- Front wall of a power module's case; carries fan, inlet, handle and lamp. x from front face inward, y from centre, z from underside (mm).
- Base and cover: inner faces y ±35.95 (±35.05 above z 29), z 0.8 and 39.2; both to be earthed to it. M3 screws enter at x 9, z 5.5 from each side, and from above at (6.7, -19).
- Fan: 38 square, centre y 14.5, z 20; 3 mm screws 30 apart; air passage radius 17.6. A separate steel guard, 38 square and 0.5 thick, is clamped between fan and panel and keeps fingers off the blades.
- Inlet: snap-in, 20 wide x 27.5 high, y -16, z 20.
- Lamp: 3 mm, y -31, z 30.5.
- Latch leaf: 12 high at z 18, inner face y -35.15; must stop after 5 of travel. Its 16 mm high ears are fed through from the front.
- Handle: axis x -4, y 1.7; arms run on faces 10 above and below z 20; 2 mm knurled pin above, 2.5 rivet below. Pull 80 N, 40 per arm, centred 12.25 from z 20.
- 100,000 a year.

The handle's pull sets the thickness. Each arm loads its lug 2.75 mm off the sheet's middle, so 40 N gives 110 N mm. Beside the lower rivet hole 3.8 mm of width is left, and 1 mm sheet sees 174 MPa. In 0.8 mm it would be about 260 MPa, close to the 270 MPa tensile strength of DX51D. I take 1 mm galvanised strip and a progressive die.

The lugs are bent out of the outlet's edge, so they need no extra piece. Side and top flanges, 14 mm deep, carry the case screws in drawn collars with 2 mm of thread.

The latch's notch is 17.6 mm high, which lets the ears through, and its edge at y -30.15 is the stop. The panel's free upper and lower edges stand 0.2 mm clear of the case except at nine teeth, 3 mm wide. These make definite contact with base and cover where a long straight edge would touch at random.

CAD program (CadQuery, mm):

```python
"""Front panel."""

import cadquery as cq
from math import copysign, radians, sqrt, tan

WIDTH = 73.5
HEIGHT = 40
T, R, PLAY = 0.8, 0.8, 0.1  # sheet, inside bend radius, play between walls
BEND = T + R
SIDE, MID = WIDTH / 2, HEIGHT / 2
WALL = SIDE - T / 2
M3, COLLAR_H = 3, 1  # tapped collars
TOP_SCREW = (6.7, -19)
FRONT_SCREW = (9, 5.5)
RIVET_HOLE = 2.6
PANEL_T, FLANGE_X, FLANGE_Z, TOP_FLANGE_Y, RELIEF = 1, 14, 2, -5.5, 1.2
FACE, PANEL_HALF = PANEL_T / 2, SIDE - T - PLAY - PANEL_T - R  # middle plane; half width between the bends
FAN_HOLES = 30
FAN_Y = 14.5
FAN_SCREW_HEAD = 4.5
FAN_SCREW_HOLE = 3.4
OUTLET_R = 17.6
TOOTH_W, TOOTH_H, TEETH = 3, 0.2, {-1: range(-30, 31, 12), 1: (2, 16, 30)}  # the lower and upper edge bear on base and cover
INLET_Y = -16
INLET_W = 20
INLET_H = 27.5
LAMP_Y, LAMP_Z, LAMP_HOLE = -31, 30.5, 3.1
HANDLE_H = 29
HANDLE_WALL = 4
PIVOT_X = -4
PIVOT_Y = 1.7
LUG_R = 3.2
PIN_D = 2
PIN_SEAT = PIN_D + PLAY
THRUST = {-1: 0.5, 1: 0.3}
LUG_Z = HANDLE_H / 2 - HANDLE_WALL - THRUST[-1]  # from mid height
LATCH_Z = 18
LATCH_W = 12
LATCH_R = 1.2
LATCH_ROOT = 46
LATCH_SWING = 6.2
SLIT_PLAY = 0.8
TOP_FLANGE = [(x, HEIGHT - T - FACE) for x in (FACE, FLANGE_X)]
SIDE_FLANGE = [(x, PANEL_HALF + R + FACE) for x in (FACE, FLANGE_X)]
LATCH_Y = -WALL + T
NOTCH_EDGE = LATCH_Y + T / 2 + LATCH_ROOT * tan(radians(LATCH_SWING))  # stops the latch
NOTCH_H, TOP_RELIEF_Z, LUG_ROOT = LATCH_W + 2 * (LATCH_R + T + SLIT_PLAY), HEIGHT - T - R - 1.5 * PANEL_T, LUG_Z + R + FACE
LUG_EDGE = PIVOT_Y + LUG_R
OUTLET_RISE = sqrt(OUTLET_R**2 - (FAN_Y - LUG_EDGE) ** 2)  # half height of the outlet beside the lugs
PANEL_TEETH = [(y, MID + side * (MID - T - TOOTH_H / 2)) for side, ys in TEETH.items() for y in ys]


def on_side(x, z, side, depth=0):
    """A place on the far (1) or near (-1) side of the case, with z pointing out."""
    return cq.Plane((x, side * (SIDE - depth), z), xDir=(1, 0, 0), normal=(0, side, 0))


def lug_line(side):
    return [(x, MID + side * (LUG_Z - FACE)) for x in (FACE, PIVOT_X)]


def strip(line, plane, start, end, t=T, r=R):
    """Sheet bent along a middle line, from start to end along the plane's normal.

    The line runs from its root along y to the corner, then along x to its tip.
    """
    (x, root), (_, y), (tip, _) = line
    i, j = copysign(1, tip - x), copysign(1, root - y)
    half, bend = t / 2, r + t / 2
    return (
        cq.Workplane(plane)
        .workplane(offset=start)
        .moveTo(x - i * half, root)
        .lineTo(x - i * half, y + j * bend)
        .tangentArcPoint((x + i * bend, y - j * half), relative=False)
        .lineTo(tip, y - j * half)
        .lineTo(tip, y + j * half)
        .lineTo(x + i * bend, y + j * half)
        .tangentArcPoint((x + i * half, y + j * bend), relative=False)
        .lineTo(x + i * half, root)
        .close()
        .extrude(end - start)
    )


inlet = (
    cq.Workplane("YZ")
    .moveTo(INLET_Y, MID)
    .rect(INLET_W, INLET_H)
    .extrude(PANEL_T)
    .edges("|X")
    .fillet(FACE)
)

panel = (
    cq.Workplane("YZ")
    .moveTo(0, MID)
    .rect(2 * PANEL_HALF, HEIGHT - 2 * T - 2 * TOOTH_H)
    .extrude(PANEL_T)
    .pushPoints(PANEL_TEETH)
    .rect(TOOTH_W, TOOTH_H)
    .extrude(PANEL_T)
    # fan outlet, stepped in at the roots of the lugs
    .moveTo(FAN_Y - OUTLET_R, MID - LUG_ROOT)
    .lineTo(LUG_EDGE, MID - LUG_ROOT)
    .lineTo(LUG_EDGE, MID - OUTLET_RISE)
    .threePointArc((FAN_Y + OUTLET_R, MID), (LUG_EDGE, MID + OUTLET_RISE))
    .lineTo(LUG_EDGE, MID + LUG_ROOT)
    .lineTo(FAN_Y - OUTLET_R, MID + LUG_ROOT)
    .close()
    .cutBlind(PANEL_T)
    # relief of the top flange
    .moveTo(TOP_FLANGE_Y + RELIEF - SIDE / 2, TOP_RELIEF_Z + BEND)
    .rect(SIDE, 2 * BEND)
    .cutBlind(PANEL_T)
    # latch notch
    .moveTo(NOTCH_EDGE - SIDE / 2, LATCH_Z)
    .rect(SIDE, NOTCH_H)
    .cutBlind(PANEL_T)
    .moveTo(LAMP_Y, LAMP_Z)
    .circle(LAMP_HOLE / 2)
    .cutBlind(PANEL_T)
    .cut(inlet)
)

panel = (
    panel.copyWorkplane(cq.Workplane("ZY", origin=(0, FAN_Y, MID)))
    .rarray(FAN_HOLES, FAN_HOLES, 2, 2)
    .cskHole(FAN_SCREW_HOLE, FAN_SCREW_HEAD, 90)
)

panel = panel.union(strip([(FACE, TOP_RELIEF_Z), *TOP_FLANGE], "XZ", -TOP_FLANGE_Y, PANEL_HALF, PANEL_T))
for side in (-1, 1):
    flange = [(x, side * y) for x, y in [(FACE, PANEL_HALF - FACE), *SIDE_FLANGE]]
    panel = panel.union(strip(flange, "XY", FLANGE_Z, LATCH_Z + side * NOTCH_H / 2, PANEL_T))
    lug = [(FACE, MID + side * LUG_ROOT), *lug_line(side)]
    panel = panel.union(strip(lug, "XZ", -PIVOT_Y - LUG_R, -PIVOT_Y + LUG_R, PANEL_T))
    lug_end = (
        cq.Workplane("XY", origin=(PIVOT_X, PIVOT_Y, MID + side * (LUG_Z - FACE)))
        .moveTo(0, -LUG_R)
        .threePointArc((-LUG_R, 0), (0, LUG_R))
        .close()
        .extrude(FACE, both=True)
    )
    panel = panel.union(lug_end)

pivot = cq.Workplane("XY", origin=(PIVOT_X, PIVOT_Y, MID))
panel = panel.cut(pivot.circle(RIVET_HOLE / 2).extrude(-MID))
pivot = cq.Workplane("XY", origin=(PIVOT_X, PIVOT_Y, MID))
panel = panel.cut(pivot.circle(PIN_SEAT / 2).extrude(MID))

collars = [cq.Plane((*TOP_SCREW, HEIGHT - T)), *[on_side(*FRONT_SCREW, side, T + PLAY) for side in (-1, 1)]]
for place in collars:
    panel = panel.union(cq.Workplane(place).circle((M3 + PANEL_T) / 2).extrude(-(PANEL_T + COLLAR_H)))
    panel = panel.cut(cq.Workplane(place).circle(M3 / 2).extrude(-(PANEL_T + COLLAR_H)))

result = panel
```
